- Links a servo arm to the control horn of a model aeroplane's elevon, pushing and pulling.
- Datum: centre of the arm's eye, at neutral.
- Arm: 1.5 mm thick; eye 1.25 across at a land 0.6 long, countersunk from both faces. It swings 45° each way on a 13 radius.
- Horn's pin: 60.6 away. It carries a bought clevis, 19 long from the pin's centre to the end where the rod enters, with an M1.2 x 0.25 thread in a bore 8.4 deep.
- The clevis's centre plane lies 2.55 to one side of the arm's.
- Servo stall torque: 0.16 N·m.
- The elevon's neutral must be adjustable.
- Damp grass. 40,000 a year, two per aircraft.

At stall the arm pushes with 0.16 / 0.013 = 12 N at neutral, and with about 17 N at 45°, where its lever is shortest. Hard stainless wire of 1.2 buckles at about 50 N over 60.6, so it is stiff enough, and it doesn't rust.

A Z-bend holds the arm without a fastener. Both bends have a centreline radius of 1.8, with 1.5 straight between them to match the arm's thickness. That makes the step 5.1 and puts the long leg 2.55 to the side, in line with the clevis. The offset bends the wire by 17 x 2.55 = 43 N·mm, or about 255 MPa, which hard spring wire takes easily. The tail of 3.5 keeps it hooked in.

The long leg is 48.6 and ends in 8 of thread, 7 of it inside the clevis. One turn moves the rod 0.25, which trims the elevon by about a degree.

The part in CadQuery (millimetres):

```python
"""Pushrod. About the middle of its Z-bend."""

import math
import cadquery as cq

HORN_PIN = (3.5, -15)
SERVO_B = -57
SERVO_Z = -5.3
ARM_R = 13
ARM_T = 1.5
WIRE_D, WIRE_BEND, WIRE_TAIL, WIRE_THREAD = 1.2, 1.8, 3.5, 7
WIRE_STEP = 2 * WIRE_BEND + ARM_T
CLEVIS_L = 19
LINK_RUN, LINK_RISE = HORN_PIN[0] - SERVO_B, HORN_PIN[1] - SERVO_Z + ARM_R
LINK_L = math.hypot(LINK_RUN, LINK_RISE)
WIRE_L = round(LINK_L - CLEVIS_L + WIRE_THREAD, 1)

path = (
    cq.Workplane("XY")
    .moveTo(-WIRE_STEP / 2, -WIRE_TAIL)
    .line(0, WIRE_TAIL - WIRE_BEND)
    .tangentArcPoint((WIRE_BEND, WIRE_BEND))
    .line(WIRE_STEP - 2 * WIRE_BEND, 0)
    .tangentArcPoint((WIRE_BEND, WIRE_BEND))
    .line(0, WIRE_L - WIRE_BEND)
    .wire()
)
pushrod = (
    cq.Workplane("XZ", origin=(-WIRE_STEP / 2, -WIRE_TAIL, 0))
    .circle(WIRE_D / 2)
    .sweep(path)
)

result = pushrod
```
